A handheld homogenizer drive needs a loop to hang it from a hook, which folds away round its front panel.

Distances are from the pivot axis and the drive's centre plane.
- Pivots: two blind sockets facing outward, 1.9 mm bore from 13.8 to 18 mm off centre, then a 3 mm mouth to the housing's flank at 19 mm. The housing is already closed when the loop is fitted.
- Folded, it lies in a 1.3 mm deep channel. Inside is the panel's frame, 16.2 mm to each side down to 41.1 mm, with a point at 48.4 mm. Outside is the grip's edge, 20.5 mm to each side down to 43.6 mm, with a point at 52.2 mm. Toward the pivots the channel opens out.
- The rounded front is 19 mm forward of the axis at the point, about 13 mm at the lower corners.
- Swing: 185 degrees, over the head. The cord leaves the top 6.3 mm behind the axis, in a rubber guard up to 15.5 mm thick that ends 42 mm above the axis. Beyond the guard the cord may be bent aside.
- Load: the drive's weight, estimated at 6.6 N.
- Wiped only; 3,000 a year.

With the housing closed, the loop can only go on by springing its ends apart, and that decides the material. Each end must open about 5 mm to pass the flank. Taken as an arm 54 mm long, fixed at the point, the wire sees at most 1.5 x 190,000 x 1.8 x 5 / 54² = 880 MPa. Hard 301 spring wire returns from that; soft stainless would stay spread. It also needs no coating against wiping.

The wire is 1.8 mm thick. Hanging puts 6.6 N x 36 mm / 4 = 59 N·mm on the point, or about 104 MPa. The load also draws the legs together, which keeps the ends in their sockets.

The ends turn inward and reach 4 mm into the narrow bores, stopping 0.2 mm short of the floors. Beside the pivots the wire stands out to 22 mm, clear of the flank. From there it follows the channel, and bends forward with the rounded front to a point. Every bend has an inside radius of 1.8 mm, one wire thickness, so the hard wire doesn't crack. Swung over the head, the point passes about 9 mm beyond the guard's end and pushes the cord aside.

CAD program (build123d, mm):

```python
"""Bail, folded. x = 0 is the drive's centre plane, z is up and the front faces -y.

The origin is on the drive's axis at its nose; the pivot axis is at y = -6.3, z = 186.
"""

from build123d import *

BAIL_D, BAIL_R, BAIL_PIVOT, BAIL_END = 1.8, 2.7, (-6.3, 186), 14  # the ends' distance from the centre plane
BAIL_PATH = [(BAIL_END, *BAIL_PIVOT), (22, *BAIL_PIVOT), (18.8, -16.7, 181), (18.3, -19.1, 143.3),
             (9.5, -24.1, 139.6), (0, -25.4, 135.6)]
BAIL_CORNERS = BAIL_PATH + [(-x, y, z) for x, y, z in BAIL_PATH[-2::-1]]

with BuildPart() as bail:
    with BuildLine() as wire:
        FilletPolyline(*BAIL_CORNERS, radius=BAIL_R)
    with BuildSketch(Plane(origin=BAIL_CORNERS[0], z_dir=(1, 0, 0))):
        Circle(BAIL_D / 2)
    sweep(path=wire.wire())

result = bail.part
```
